- Joins two legs rigidly to the back of a 120 g robot figurine.
- Datum: the body's rotor axis, seen from the front, x right, y up.
- Body side: two M3 threaded standoffs at (9, -10) and (-1, -10), ending in one plane. The body's back, a flat flange, lies 3 mm in front of that plane.
- Legs: salvaged 2 mm steel shafts lying in front of that plane and touching it. Their axes pass (16.2, -8.6) and (-8.1, -9.3), with the tops leaning right by 4 and 12 degrees. Each shaft ends 6 mm above its point; its motor core begins 14 mm below. A close wire coil on each shaft fills the 8.45 mm from the core to this part's lower edge and sets the leg's length.
- Old enamelled windings on the cores won't stand welding heat.
- A 6.2 mm pinion on the rotor axis crosses the plane and must turn freely.
- Load: 230 N mm tipping the body forward, at worst on one leg.
- Handled indoors; 20 a year.

With welding ruled out, I lash each shaft to the plate with six turns of 0.8 mm tinned wire and soft-solder it. Laser-cut 1.5 mm mild steel does this flat, without bends, and a tin coat takes the solder and resists rust.

Each leg lies on a 2 mm web between two slots. The slots are 7.1 mm long for 6.8 mm of wire. They reach 2.8 mm from the leg's centre line, because the round lashing bulges to 2.7 mm. In front it reaches 2.8 mm from the plate, 0.2 mm short of the flange. Rails of 2 mm close them above and below, which makes the strap 11.1 mm high. Its ends are cut parallel to the legs, and the slots follow the 4 and 12 degree slants.

The full moment on one leg puts 230 / 9.1 = 25 N on each rail. Over the 1.8 mm slot that is 45 N mm on 0.75 mm³, or 60 MPa, which mild steel carries easily.

The strap's top edge passes 4.5 mm below the rotor axis and so clears the pinion by 1.4 mm; the 9 mm round notch only grazes it, 0.01 mm deep, and can be left out. The screw holes are 3.4 mm, for a little adjustment.

The part in CadQuery (millimetres):

```python
"""Hip plate."""

from math import hypot, radians, sin
import cadquery as cq

TIE_WIRE = 0.8  # soft iron
LOOSE = 0.3  # across a fit that is printed, laser-cut or bent
LEAD_IN = 0.3  # chamfer of shaft ends and bores
LEAN = 1.3  # degrees that the body leans backward
HEEL_DROP = 47.6  # rotor axis to the floor, on which the tips of the leg shafts stand as heels
STANDOFF_PITCH, STANDOFFS_AT = 10, (4, -10)  # midway between the hips
STANDOFFS = [(STANDOFFS_AT[0] + s * STANDOFF_PITCH / 2, STANDOFFS_AT[1]) for s in (1, -1)]
LEG_SHAFT_D = 2
CORE_Z = 15
LAMINATIONS = 20
LAMINATION_T = 0.5
CORE_H = LAMINATIONS * LAMINATION_T
HEEL_X = {"right": 13.5, "left": -16.2}
LEG_SPLAY = {"right": -4, "left": -12}  # the left foot is set out to the side
THIGH_TURNS = 9
THIGH_PITCH = 0.85
HIP_Z = CORE_Z + CORE_H + THIGH_TURNS * THIGH_PITCH + TIE_WIRE  # the plate's lower edge
HIP_T, HIP_RAIL, HIP_NOTCH_D = 1.5, 2, 9
HIP_HOLE = 3.4
WEB_W, TIE_SLOT_W = 2, 1.8
TIE_TURNS, TIE_PITCH = 6, 1
TIE_SLOT_L = TIE_TURNS * TIE_PITCH + TIE_WIRE + LOOSE
TIE_Z = HIP_Z + HIP_RAIL + TIE_SLOT_L / 2
SIDES = ("right", "left")
HEEL_RISE = {side: (LEG_SHAFT_D / 2 - LEAD_IN) * sin(radians(hypot(LEAN, LEG_SPLAY[side]))) for side in SIDES}  # a slanted tip stands on its edge
HIPS = {side: cq.Location((HEEL_X[side], HEEL_RISE[side] - HEEL_DROP, 0), (0, 0, 1), LEG_SPLAY[side]) for side in SIDES}


def on_leg(side, x, z):
    """A point beside a leg shaft, as seen on the flange."""
    return (HIPS[side] * cq.Location((x, z, 0))).toTuple()[0][:2]


def hip_plate():
    """A strap that ends square to each leg; the notch round the pinion only grazes its top edge."""
    half, top = WEB_W / 2 + TIE_SLOT_W + HIP_RAIL, 2 * TIE_Z - HIP_Z
    lower, upper = ([on_leg(side, s * half, z) for side in SIDES[::-1] for s in (-1, 1)] for z in (HIP_Z, top))
    plate = (
        cq.Workplane("XY")
        .polyline(lower + upper[::-1])
        .close()
        .extrude(HIP_T)
        .edges("|Z")
        .fillet(HIP_RAIL)
        .pushPoints([(0, 0)])
        .circle(HIP_NOTCH_D / 2)
        .pushPoints(STANDOFFS)
        .circle(HIP_HOLE / 2)
        .cutBlind(HIP_T)
    )
    for side in SIDES:
        slots = (
            cq.Workplane(cq.Plane(HIPS[side]))
            .pushPoints([(s * (WEB_W + TIE_SLOT_W) / 2, TIE_Z) for s in (1, -1)])
            .rect(TIE_SLOT_W, TIE_SLOT_L)
            .extrude(HIP_T)
            .edges("|Z")
            .fillet(LOOSE)
        )
        plate = plate.cut(slots)
    return plate


result = hip_plate()
```
